On an oven, a valve block high in the electrical bay must be joined to a pump valve low on the front panel. Give us the line between them.

With x from the cabinet's left wall, y back from its face and z from the bench, the block's fitting seats the tube at 145, 139.5, 452 and faces forward. The valve's fitting seats it at 55, 28.5, 67 and faces the rear. Both are compression fittings for 10 mm tube and grip 14 mm of it. Neither end moves.

A controller stands in the way: its case fills x 41 to 133 and z 214 to 306, back to y = 80, with wires at its sides. The line carries air at down to 133 Pa absolute, so it should not choke the pump. It is fitted to the panel on the bench, and its upper nut is tightened later through a side hatch. 1,200 a year.

The ends are 385 mm apart in height and 90 mm sideways, and both look along y. Running down and across in separate steps would take three bends. One slanting run takes two: the pipe comes forward to y = 95, drops straight across to the valve's level, and turns forward again. Both bends are 90° and lie in one plane, so the piece is quick to bend and easy to check flat on a table.

At y = 95 the tube's front is 10 mm behind the controller's case.

I use copper tube of 10 x 1 mm; its 8 mm bore and few bends are kind to the pump. The bends have a radius of 25 mm. That leaves 19.5 mm straight at the block and 41.5 mm at the valve, more than the 14 mm that the fittings grip.

CAD program (build123d, mm):

```python
"""Nozzle pipe. The middle of its end at the block lies at the origin; the axes run the same way as the cabinet's."""

from build123d import *

DEPTH = 500
PARTITION_X = 161  # its face toward the electrical bay
ROOM_D = 370
WALL = 2.5
MOUTH_Y = -9
BACK_Y = MOUTH_Y + ROOM_D
BACK_OUT = BACK_Y + WALL
STUB_L = 73
PUMP_PORT = (257, 421)
VENT_PORT = (257, 131)
STUB_END = BACK_OUT + STUB_L
PANEL_X = 87
GAUGE_Z = 397
GAUGE_DEPTH, VALVE_STUD = 44, 20  # to the ends of their threads
VALVE_XS = (PANEL_X - 32, PANEL_X + 32)
VALVE_Z = 67
KF_Z = 259
KF_STUD = 18
R14_STAND = 3
PIPE_D, PIPE_WALL, PIPE_R = 10, 1, 25
PIPE_BORE = PIPE_D - 2 * PIPE_WALL
MALE_SEAT = 9
FEMALE_SEAT = 18
ELBOW_RISE = 20
ARM_SEAT = 13
ELBOW_Y = STUB_END + R14_STAND
PIPE_Y = ELBOW_Y + ELBOW_RISE
LOOP_Y, PUMP_LOOP_Z, VENT_LOOP_Z = 290, 522, 215  # a loop in each of the chamber's two pipes takes up its growth when hot
PUMP_RUN_X = PARTITION_X - PIPE_R - 4  # the pipe is straight where it passes its grommet
SEAL_RING_T, FEMALE_THREAD = 1.5, 11  # parallel ends seal on soft copper: male ones on a ring, female ones on a washer at the stud's tip
SEAL_DEPTH = FEMALE_THREAD - SEAL_RING_T
VALVE_FITTING_Y, GAUGE_FITTING_Y, KF_FITTING_Y = VALVE_STUD - SEAL_DEPTH, GAUGE_DEPTH - SEAL_DEPTH, DEPTH - KF_STUD + SEAL_DEPTH
TEE_Y, DROP_Y = 215, 95
KNOB_Y = 175
KNOB_Z = 452
BLOCK_W = 50
BRANCH_X = 117
THROUGH_X = 145
CUT = Mode.SUBTRACT


def pair(middle, pitch):
    return middle - pitch / 2, middle + pitch / 2


NOZZLE_FITTING_Y, BLOCK_FITTING_Y = pair(KNOB_Y, BLOCK_W + 2 * SEAL_RING_T)
PIPES = {
    "pump": [(PUMP_PORT[0] - ARM_SEAT, PIPE_Y, PUMP_PORT[1]), (PUMP_RUN_X, PIPE_Y, PUMP_PORT[1]), (PUMP_RUN_X, PIPE_Y, PUMP_LOOP_Z), (PUMP_RUN_X, LOOP_Y, PUMP_LOOP_Z),
             (THROUGH_X, LOOP_Y, KNOB_Z), (THROUGH_X, BLOCK_FITTING_Y + MALE_SEAT, KNOB_Z)],
    "nozzle": [(THROUGH_X, NOZZLE_FITTING_Y - MALE_SEAT, KNOB_Z), (THROUGH_X, DROP_Y, KNOB_Z), (VALVE_XS[0], DROP_Y, VALVE_Z), (VALVE_XS[0], VALVE_FITTING_Y + FEMALE_SEAT, VALVE_Z)],
    "port": [(PANEL_X, KF_FITTING_Y - FEMALE_SEAT, KF_Z), (PANEL_X, 420, KF_Z), (BRANCH_X, 420, KNOB_Z), (BRANCH_X, BLOCK_FITTING_Y + MALE_SEAT, KNOB_Z)],
    "vent": [(VENT_PORT[0] - ARM_SEAT, PIPE_Y, VENT_PORT[1]), (VALVE_XS[1], PIPE_Y, VENT_PORT[1]), (VALVE_XS[1], PIPE_Y, VENT_LOOP_Z), (VALVE_XS[1], LOOP_Y, VENT_LOOP_Z),
             (VALVE_XS[1], LOOP_Y, VALVE_Z), (VALVE_XS[1], TEE_Y + ARM_SEAT, VALVE_Z)],
    "gas": [(VALVE_XS[1], TEE_Y - ARM_SEAT, VALVE_Z), (VALVE_XS[1], VALVE_FITTING_Y + FEMALE_SEAT, VALVE_Z)],
    "gauge": [(VALVE_XS[1], TEE_Y, VALVE_Z + ARM_SEAT), (VALVE_XS[1], TEE_Y, 330), (PANEL_X, TEE_Y, GAUGE_Z), (PANEL_X, GAUGE_FITTING_Y + FEMALE_SEAT, GAUGE_Z)],
}
name = "nozzle"

points = [Vector(p) - Vector(PIPES[name][0]) for p in PIPES[name]]
with BuildPart() as tube:
    with BuildLine():
        if len(points) > 2:
            FilletPolyline(*points, radius=PIPE_R)
        else:
            Line(*points)
    with BuildSketch(Plane((0, 0, 0), z_dir=points[1])):
        Circle(PIPE_D / 2)
        Circle(PIPE_BORE / 2, mode=CUT)
    sweep()

result = tube.part
```
